- One of the two pivots of a robot's wrist, the one that fixes its sideways place and lets the last motor's leads out.
- Datum: the wrist body's flat side, z = 0, outward positive.
- Wrist body: 17 mm bore; four M3 threads, 6 mm deep, on a 23 mm circle.
- Ball bearing, 30 × 42 × 7, from z = 3.5 to 10.5. A loose spacer ring fills the gap to the flat. The inner ring must be clamped.
- Through the middle: two leads, 3.6 mm thick, whose sockets measure 10 × 8 mm and are passed one by one.
- On the outer end: an M3 lead clip at 12 mm from the axis and an M4 earth screw at 11 mm.
- The leads slide over the outer end, which must be flush with a ring cover at z = 13.5.
- Loads: 300 N radial, 310 N axial.
- 800 a year.

The sockets fix the hole: 10 × 8 mm is 12.8 mm corner to corner, and the second socket must also pass the first one's lead. With a long side against the wall of a 14 mm bore it leaves 7 + √(7² − 5²) − 8 = 3.9 mm for that lead of 3.6 mm, so the bore is 14 mm. Round it, inside a 30 mm journal, must fit four screws, a clip thread and an earth thread. That leaves 1.8 mm between screw holes and journal, thin enough to choose C45 over aluminium.

It is turned, with a 16.98 mm pilot, a 30.01 mm journal and a 33 mm collar, 3 mm thick. The journal's foot stops 0.15 mm short of the wrist's flat, so the screws pull the collar onto the bearing and squeeze ring and spacer against the body.

The screw heads lie in counterbores 3 mm deep, level with the collar's face, and the mouth of the bore has a 1 mm chamfer. The leads thus slide over a smooth end.

The model, in build123d:

```python
"""Cable trunnion. Here z = 0 is the middle of the wrist; the datum, the wrist body's flat side, lies at z = 27.5."""

import math
from typing import NamedTuple
from build123d import *

DRAFT = 1.5
STOCK = 1.5
LEAD_IN = 0.5
SLIP = 0.02  # a pilot, or a dowel that centres, is so much under its bore
BEARING_GRIP = 0.01  # a bearing's journal is so much over size; a ball bearing's outer ring slides in an H7 seat
NIP = 0.15
PITCH = {3: 0.5, 4: 0.7, 5: 0.8, 6: 1, 8: 1.25, 10: 1.5}
CLEARANCE = {3: 3.4, 4: 4.5, 5: 5.5, 6: 6.6, 8: 9, 10: 11}
HEAD = {3: 5.5, 4: 7, 5: 8.5, 6: 10, 8: 13, 10: 16}  # ISO 4762
FORK_FACE = 28
CABLE_LIP = 3
CABLE_BEARING = (30, 42, 7)
WRIST_HALF = 27.5
CABLE_PILOT = 17
CABLE_BORE = 14
CABLE_TRUNNION_PCD = 23
X, Y, Z = Vector(1, 0, 0), Vector(0, 1, 0), Vector(0, 0, 1)
UP = (Align.CENTER, Align.CENTER, Align.MIN)


def ring(pcd, count, start=0.0, centre=(0, 0)):
    """The places on a bolt circle."""
    turns = [math.radians(start + 360 * k / count) for k in range(count)]
    return [(centre[0] + pcd / 2 * math.cos(t), centre[1] + pcd / 2 * math.sin(t)) for t in turns]


def on_z(z, spots):
    return [Vector(x, y, z) for x, y in spots]


def oblong(u0, u1, v0, v1, r):
    """The outline of a rectangle with round corners."""
    return [(u0 + r, v0 + r, r), (u1 - r, v0 + r, r), (u1 - r, v1 - r, r), (u0 + r, v1 - r, r)]


def outline(circles):
    """The face inside an outline of arcs and tangents."""
    if len(circles) == 1:
        return Face(Wire.make_circle(circles[0][2], Plane(origin=circles[0][:2])))
    pairs = list(zip(circles, circles[1:] + circles[:1]))
    normals = [math.atan2(b[1] - a[1], b[0] - a[0]) - math.acos((a[2] - b[2]) / math.dist(a[:2], b[:2])) for a, b in pairs]
    point = lambda c, t: Vector(c[0] + c[2] * math.cos(t), c[1] + c[2] * math.sin(t))
    edges = []
    for k, (a, b) in enumerate(pairs):
        before, after = normals[k - 1], normals[k]
        turn = (after - before) % math.copysign(math.tau, a[2])
        edges += [Edge.make_three_point_arc(point(a, before), point(a, before + turn / 2), point(a, after)), Edge.make_line(point(a, after), point(b, after))]
    return Face(Wire(edges))


def slab(circles, axis, start, end, draft=DRAFT, edge=0):
    """An outline drawn from start to end along an axis. It narrows by the draft, and its far edge is rounded."""
    plane = Plane(axis * start, x_dir=Y if axis == X else X, z_dir=axis * (end - start))
    way = plane.y_dir.dot(Y if axis == Z else Z)
    circles = circles if way > 0 else [(u, -v, r) for u, v, r in reversed(circles)]
    with BuildPart() as body:
        extrude(outline(circles), amount=abs(end - start), dir=Z, taper=draft)
        if edge:
            fillet(body.faces().sort_by(Axis.Z)[-1].edges(), edge)
    return plane.location * body.part


def turned(profile):
    """A half section in the XZ plane from corners (radius, z) or (radius, z, chamfer)."""
    points = []
    for k, corner in enumerate(profile):
        here = Vector(corner[0], 0, corner[1])
        beside = [Vector(p[0], 0, p[1]) for p in (profile[k - 1], profile[(k + 1) % len(profile)])]
        points += [here + (p - here).normalized() * corner[2] for p in beside] if len(corner) > 2 else [here]
    return Face(Wire.make_polygon(points))


class Cut(NamedTuple):
    """A machined feature. It starts at each point of at and goes depth into the metal, against out.
    face: d is (width, height), and the stock above the point comes off. spot: the same, round. well: a square pocket, d is (width, corner).
    pocket, seat (milled and bored, with a lead-in), bore (drilled and bored), slot (between two points), drill, ream and tap: d is the diameter.
    channel: a slot that a smaller cutter mills flank by flank. edge: a chamfer round a face or a through hole; d is the outline that the cutter's point follows."""
    name: str
    kind: str
    at: list
    out: Vector
    d: object
    depth: float = STOCK
    through: bool = False
    countersink: float = 0

    @property
    def pitch(self):
        return PITCH[self.d]

    def planes(self):
        return [Plane(p, x_dir=Y if abs(self.out.X) > 0.5 else X, z_dir=self.out) for p in self.at]

    @property
    def pilot(self):
        """Diameter and full depth of the hole that is drilled first."""
        if self.kind == "tap":
            return round(self.d - self.pitch + 0.01, 1), self.depth + 3 * self.pitch
        return (round(self.d - 0.2, 1), self.depth + 1) if self.kind == "ream" else (self.d, self.depth)


def edge_groove(cut, reach=2.5):
    """The vee that a chamfer mill sweeps along its path."""
    axis = Vector(*map(abs, cut.out))
    tip, face = (p.dot(axis) for p in (cut.at[0] - cut.out * cut.depth, cut.at[0]))
    path = slab(cut.d, axis, tip, face, 0).faces().sort_by(Axis(cut.at[0], cut.out))[0].outer_wire()
    point, across = path @ 0, cut.out.cross(path % 0)
    with BuildPart() as groove:
        sweep(Face(Wire.make_polygon([point, *[point + (cut.out + across * way) * reach for way in (1, -1)]])), path)
    return groove.part


def machine(cuts):
    """Takes the machined features out of the part that is being built."""
    for cut in cuts:
        if cut.kind == "edge":
            add(edge_groove(cut), mode=Mode.SUBTRACT)
            continue
        with BuildPart() as tool:
            if cut.kind == "face":
                Box(*cut.d, cut.depth + 1, align=UP)
            elif cut.kind == "spot":
                Cylinder(cut.d / 2, cut.depth + 1, align=UP)
            elif cut.kind == "well":
                half = cut.d[0] / 2
                extrude(outline(oblong(-half, half, -half, half, cut.d[1])), amount=cut.depth, dir=-Z)
            elif cut.kind in ("slot", "channel"):
                end = cut.planes()[0].to_local_coords(cut.at[1])
                extrude(outline([(0, 0, cut.d / 2), (end.X, end.Y, cut.d / 2)]), amount=cut.depth, dir=-Z)
            else:
                r = cut.d / 2
                edge = LEAD_IN if cut.kind == "seat" else cut.countersink / 2 - r
                mouth = [(r + edge, 0), (r, -edge)] if edge > 0 else [(r, 0)]
                floor = [(0, -cut.depth)]
                if cut.kind in ("tap", "ream") and not cut.through:
                    d, deep = cut.pilot
                    floor = [(d / 2, -cut.depth), (d / 2, -deep), (0, -deep - d / 2 * math.tan(math.radians(20)))]
                revolve(turned([(0, 0), *mouth, (r, -cut.depth), *floor]), Axis.Z)
        add([plane.location * tool.part for plane in cut.planes()[:1 if cut.kind in ("slot", "channel") else None]], mode=Mode.SUBTRACT)


CABLE_SEAT = FORK_FACE + CABLE_LIP
CABLE_BOSS_Y = CABLE_SEAT + CABLE_BEARING[2]


def turned_piece(profile, cuts=()):
    with BuildPart() as piece:
        revolve(turned(profile), Axis.Z)
        machine(cuts)
    return piece.part


def screw_holes(spots, m, top, bottom, sunk=0):
    """Clearance holes along z, counterbored if the heads are sunk."""
    heads = [Cut("counterbores", "pocket", on_z(top, spots), Z, HEAD[m] + 1, sunk)] if sunk else []
    return [Cut("screw holes", "drill", on_z(top, spots), Z, CLEARANCE[m], top - bottom, True), *heads]


def wrist_journal(pilot, bearing, shoulder, collar, foot=WRIST_HALF):
    """From the pilot in the wrist body to the collar that holds the bearing's inner ring"""
    r, seat = (pilot - SLIP) / 2, (bearing[0] + BEARING_GRIP) / 2
    return [(r, WRIST_HALF - 3, 0.3), (r, foot), (seat, foot, LEAD_IN), (seat, shoulder), (seat + 1.5, shoulder), (seat + 1.5, collar, 0.3)]


CABLE_COLLAR = CABLE_BOSS_Y + 3
COLLAR_SCREWS = ring(CABLE_TRUNNION_PCD, 4, 45)
COLLAR_CLIP_AT = (0, 12)
WRIST_EARTH = (11, 0)
CABLE_TRUNNION = ([(CABLE_BORE / 2, WRIST_HALF - 3, 0.3), *wrist_journal(CABLE_PILOT, CABLE_BEARING, CABLE_BOSS_Y, CABLE_COLLAR, WRIST_HALF + NIP), (CABLE_BORE / 2, CABLE_COLLAR, 1)], [
    *screw_holes(COLLAR_SCREWS, 3, CABLE_COLLAR, WRIST_HALF),
    Cut("counterbores", "pocket", on_z(CABLE_COLLAR, COLLAR_SCREWS), Z, 6, CABLE_COLLAR - CABLE_BOSS_Y),
    Cut("clip screw", "tap", on_z(CABLE_COLLAR, [COLLAR_CLIP_AT]), Z, 3, 6),
    Cut("earth screw", "tap", on_z(CABLE_COLLAR, [WRIST_EARTH]), Z, 4, 6)])

result = turned_piece(*CABLE_TRUNNION)
```
